This hood keeps fingers off the vertical belt drive that rides on a bench robot's carriage; 300 are needed a year. With x from the carriage's centre-line, y rearward from the columns' front faces and z from the bench, it fixes to side faces at x ±40.8 (M3, y −11, z 358 and 531) and covers a motor reaching y 63 and z 571, while a 70 mm wide slide passes out through its front, its top running from z 342 to z 444. The tool moves with it in front of y −78, the top of its back plate 81 mm higher, the beam begins at y 3 with a chain on it up to z 464, two cable plugs of 19 mm must pass out of the left side and a 4 mm air tube out of the right near z 488, and a welded lid brings the top from z 578.8, the rear at y 66 and the right side behind y −4.

The hood only guards and rides along, so light sheet is right: 1.2 mm DC01, laser-cut, with two bends into a U 84 mm wide. Its front stands at y −76, 2 mm behind the tool.

A window 72 mm wide and open at the bottom lets the slide through with 1 mm a side. It ends at z 446, 2 mm above the slide's highest point. With the slide at its lowest, though, the tool's back plate covers the window only up to z 423: a gap 23 mm high stays open, where a finger can reach the belt 25 mm behind and be caught when the tool rises. The hood can't close it, as the slide needs the whole window at its highest. So the slide's designer is asked for a shield of 1.2 mm sheet, 76 mm wide, that still reaches z 450 at the lowest position; at the highest it ends at z 552, below the lid. Flat on the slide's face at y −66 it would leave a pocket 9 mm deep, where the rising tool still catches a fingertip, so it must step forward and run 1 mm behind the hood's front sheet. The robot mustn't run without it. Below, the hood ends at z 335, but the belt runs round its lower idler down to z 329: with the slide at its highest, a finger can reach in under the hood and be drawn in between belt and idler. So the drive's designer is asked for a cap round the idler, closed in front, below and at the sides. It may be 34 mm wide, to pass between the slide's rail carriages, and reach forward to y −56, 1 mm behind the slide. The robot mustn't run without this cap either. The left flank runs back to y 66 over the motor, but below z 483 it stops at y −4 to clear beam and chain.

The right flank stops at y −4 over its full height. Two flanks 142 mm deep on an 84 mm base would trap the bending punch, and the lid closes that side anyway. Slots of 36 x 20 mm in both flanks pass the plugs on the left and the air tube on the right, so the harness needn't be cut to take the hood off. A silicone edge trim keeps the cut edges off leads and tube; it narrows the slot to 17 mm, so it comes off before the plugs go through. A finger still fits through, though, and can reach the belt 32 mm inside. So each flank has two M3 clinch nuts, at z 470 below the slot and z 506 above it, for a 3 mm plastic cover in two halves that leaves rounded holes only for the leads or the tube. The cover is recessed 0.6 mm over the trim's lip and held by M3 x 6 screws, which end 1 mm short of the slide's rail carriages; it comes off with the trim, and must be back on before the robot runs. Four side screws hold the hood.

The model, in OpenSCAD, with the holes for the clinch nuts; the nuts, the plastic covers, the slide's shield and the idler's cap are pieces of their own:

```openscad
// Z cover.

$fn = 96;

THIN = 1.2;
EDGE_BREAK = 0.3;
CLEAR_3 = 3.4;
CLINCH_3 = 4.2;  // holes for clinch nuts
HOOD_HALF = 42;
HOOD_FRONT = -76;
HOOD_BACK = -4;
HOOD_REAR = 66;
low = 335;
step = 483;
top = 580;
HOOD_SCREW_Y = -11;
HOOD_SCREW_ZS = [358, 531];
LEAD_SLOT = [-51, 488, 36, 20];  // without its trim it passes the head's plugs
SLOT_COVER_ZS = [470, 506];  // nuts below and above the slot hold the cover that keeps fingers out
HOOD_WINDOW = [36, 446];

eps = 0.01;
past = 10;  // how far the cutters run beyond the sheet's ends

// The hood's plan, inset from its outside; the bends share their centres.
module plan(inset) {
    bend = 2 * THIN;
    hull() {
        for (s = [-1, 1])
            translate([s * (HOOD_HALF - bend), HOOD_FRONT + bend])
                circle(r = bend - inset);
        translate([inset - HOOD_HALF, 0])
            square([2 * (HOOD_HALF - inset), HOOD_REAR + 1 + inset]);
    }
}

module rounded(size, r) {
    offset(r = r) offset(delta = -r) square(size);
}

// Widens a convex opening at z = 0 to break its edge.
module flare() {
    hull() {
        translate([0, 0, -eps])
            linear_extrude(eps) offset(delta = EDGE_BREAK) children();
        linear_extrude(EDGE_BREAK) children();
    }
}

// A convex opening through the sheet, with the edges broken on both faces.
module opening() {
    linear_extrude(THIN) children();
    flare() children();
    translate([0, 0, THIN]) mirror([0, 0, 1]) flare() children();
}

// Places a section in y and z, extruded along x.
module along_x(x) {
    translate([x, 0, 0]) rotate([90, 0, 90]) children();
}

module folded_sheet() {
    height = top - THIN - low;
    translate([0, 0, low])
        difference() {
            hull() {
                linear_extrude(eps) offset(delta = -EDGE_BREAK) plan(0);
                translate([0, 0, EDGE_BREAK])
                    linear_extrude(height - EDGE_BREAK) plan(0);
            }
            translate([0, 0, -eps])
                linear_extrude(height + 2 * eps) plan(THIN);
            flare() plan(THIN);
        }
}

difference() {
    folded_sheet();

    // the left side, below the step and at the rear
    along_x(-HOOD_HALF) {
        opening()
            translate([HOOD_BACK, low - past])
                rounded([HOOD_REAR - HOOD_BACK + past, step - low + past], 2);
        opening()
            translate([HOOD_REAR, step - past])
                square([past, top - step + 2 * past]);
    }

    // the lid brings this side, so that the cover clears the punch
    along_x(HOOD_HALF - THIN)
        opening()
            translate([HOOD_BACK, low - past])
                square([HOOD_REAR - HOOD_BACK + past, top - low + 2 * past]);

    // window
    translate([0, HOOD_FRONT + THIN, 0])
        rotate([90, 0, 0])
            opening()
                translate([-HOOD_WINDOW[0], low - past])
                    rounded([2 * HOOD_WINDOW[0], HOOD_WINDOW[1] - low + past], 3);

    // lead slot and holes, through both sides
    along_x(-HOOD_HALF - 1)
        linear_extrude(2 * HOOD_HALF + 2) {
            hull()
                for (s = [-1, 1])
                    translate([LEAD_SLOT[0] + s * (LEAD_SLOT[2] - LEAD_SLOT[3]) / 2, LEAD_SLOT[1]])
                        circle(d = LEAD_SLOT[3]);
            for (z = HOOD_SCREW_ZS)
                translate([HOOD_SCREW_Y, z]) circle(d = CLEAR_3);
            for (z = SLOT_COVER_ZS)
                translate([LEAD_SLOT[0], z]) circle(d = CLINCH_3);
        }
}
```
